This flap closes the opening of a plate reader's drawer. The drawer pushes it open from inside, and a spring shuts it. Sizes in mm from the middle of the hinge axis, which lies along its lower edge.
- Hinge between two lugs 152.8 apart, with 2.1 holes for 2 mm pins.
- Close against an upright frame face 4.4 behind the axis. The opening is 124 wide, from 4.5 to 39.5 up; no ultraviolet light may pass.
- Fold down below the drawer, whose underside is 7.5 above the axis. The shelf underneath starts 5.9 below the axis and rises by 4.5° outwards.
- Leave 13 free at the front end of the axis for the spring, which is 3.8 thick. Its leg presses 1.9 behind the axis.
- Carry a 6 x 1.5 magnet, 45.5 up, facing the frame.
- A user must be able to open it with a thumbnail.
- 70% ethanol; 1,000 a year.

Shutting out light takes overlap, so the panel is 152 mm wide and covers the frame by 14 mm at each side and at least 10 mm at the top, or 5 mm below the thumbnail groove. It is 2.5 mm thick. Folded down, it fits between shelf and drawer. I injection mould it in ABS: it is light, opaque and carries little.

The hinge barrel is 4.4 mm thick and stands only round the pins: 17 mm long at the front, where it stops 13 mm short of the end for the spring, and 23 mm long at the rear. Between the two is the bare panel. An unbroken barrel would be solid between its bores, and with the panel up to 6.6 mm thick. That sinks and can bow the panel off the frame, which lets light past. The panel can still sink a little behind the two short barrels, but they end 2.3 mm below the opening.

The bores are reamed to 2.05 mm, so the 2 mm pins are loose in them. Bores of 1.97 mm would grip the pins, but stretch the ABS by 0.03 / 1.97 = 1.5%, and under that strain 70% ethanol cracks it. The loose pins, 30 mm long at the front and 24 mm at the rear, can't get out, as the sides of the shelf's recess stand only 2.2 mm outside the lugs. Nor can they slide inward out of the lugs, as the bores are blind, 15 and 21 mm deep.

The lower inside corner would be √(4.4² + 2.2²) = 4.9 mm from the axis and would strike the frame, 4.4 mm away, as the door opens. I bevel it up to 0.4 mm above the axis. That still leaves 4.1 mm of overlap below the opening.

The magnet's pocket is 1.5 mm deep, with 1 mm of plastic in front of it. A groove 15 mm wide behind the top edge takes a thumbnail.

The part in build123d (millimetres):

```python
"""Door. The origin is the middle of the hinge axis; x runs to the rear, y up and z outward, so UP in the code points out of the reader."""

from math import radians, tan
from build123d import *

UP = (0, 0, 1)
DOWN = (0, 0, -1)
RIGHT = (1, 0, 0)
LEFT = (-1, 0, 0)
ADD = Mode.ADD
CUT = Mode.SUBTRACT
magnet_d, magnet_h = 6, 1.5  # sunk in the side that faces the frame
frame_x = 143
door_half = 76
door_top = 134
door_t = 2.5
pivot_x = 147.4
pivot_z = 84.5
pivot_r = 2.2
door_bore = 2.05  # free on the 2 mm pins: ABS stretched by tight ones cracks in ethanol
door_magnet_z = 130


def span(middle, size):
    return middle - size / 2, middle + size / 2


def seats(points, way, frame=Location()):
    """Places whose -z points along way."""
    return [frame * Plane(p, z_dir=-Vector(way)).location for p in points]


def block(x, y, z, r=0, angle=0, mode=ADD, at=((0, 0),)):
    """A rectangle with corners r, extruded from z[0] to z[1] and narrowing by the draft angle; one at each offset."""
    plane = Plane((sum(x) / 2, sum(y) / 2, z[0]), RIGHT, UP if z[1] > z[0] else DOWN)
    with BuildPart() as part:
        with BuildSketch(plane):
            RectangleRounded(x[1] - x[0], y[1] - y[0], r) if r else Rectangle(x[1] - x[0], y[1] - y[0])
        extrude(amount=abs(z[1] - z[0]))
        if angle:
            draft(part.faces() - part.faces().filter_by(Axis.Z), plane, angle)
    with Locations(*at):
        add(part.part, mode=mode)


def prism(plane, corners, extent, mode=ADD):
    """A polygon of (u, v) or (u, v, radius), extruded along the plane's normal."""
    with BuildSketch(plane.offset(extent[0])) as profile:
        Polygon(*[c[:2] for c in corners], align=None)
        for u, v, r in (c for c in corners if len(c) > 2):
            fillet(profile.vertices().sort_by_distance((u, v))[0], r)
    extrude(profile.sketch, extent[1] - extent[0], dir=plane.z_dir, mode=mode)


def pegs(points, way, d, length, angle=0, mode=ADD):
    with Locations(*seats(points, way)):
        ends = dict(align=(Align.CENTER, Align.CENTER, Align.MAX), mode=mode)
        Cone(d / 2 - length * tan(radians(angle)), d / 2, length, **ends) if angle else Cylinder(d / 2, length, **ends)


def holes(points, way, d, depth, angle=0):
    pegs(points, way, d, depth, angle, CUT)


frame_face = frame_x - pivot_x
door_magnet = (0, door_magnet_z - pivot_z, frame_face)


def arched(half, low, high, z, angle):
    """A panel whose top edge rises 2.5 in the middle; low and high are heights over the bench."""
    with BuildSketch(Plane.XY.offset(z[0])) as plan:
        with BuildLine():
            Polyline((-half, high - pivot_z), (-half, low - pivot_z), (half, low - pivot_z), (half, high - pivot_z))
            ThreePointArc((half, high - pivot_z), (0, high - pivot_z + 2.5), (-half, high - pivot_z))
        make_face()
    extrude(plan.sketch, z[1] - z[0], dir=UP, taper=angle)


drilled = True

with BuildPart() as part:
    arched(door_half, pivot_z - pivot_r, door_top, (frame_face, frame_face + door_t), 0)
    # the heel is bevelled up past the pivot, so that it swings clear of the frame
    prism(Plane.YZ, [(-pivot_r, frame_face), (0.4, frame_face), (-pivot_r, frame_face + 1.3)], (-door_half, door_half), CUT)
    block((-68, -53), span(door_top - pivot_z, 10), (frame_face, frame_face + 1.3), 2, 1, CUT)  # thumbnail groove
    holes([door_magnet], UP, magnet_d + 0.1, magnet_h)
    front, rear = (13 - door_half, 30 - door_half), (door_half - 23, door_half)  # the spring takes the front end of the pivot
    for x in (front, rear):  # a barrel only round each pin, as a long solid one would sink and bow the panel
        block(x, (-pivot_r, pivot_r), (frame_face + door_t, 0))
        pegs([(x[0], 0, 0)], RIGHT, 2 * pivot_r, x[1] - x[0])
    if drilled:
        holes([(front[0], 0, 0)], RIGHT, door_bore, 15)
        holes([(rear[1], 0, 0)], LEFT, door_bore, 21)

result = part.part
```
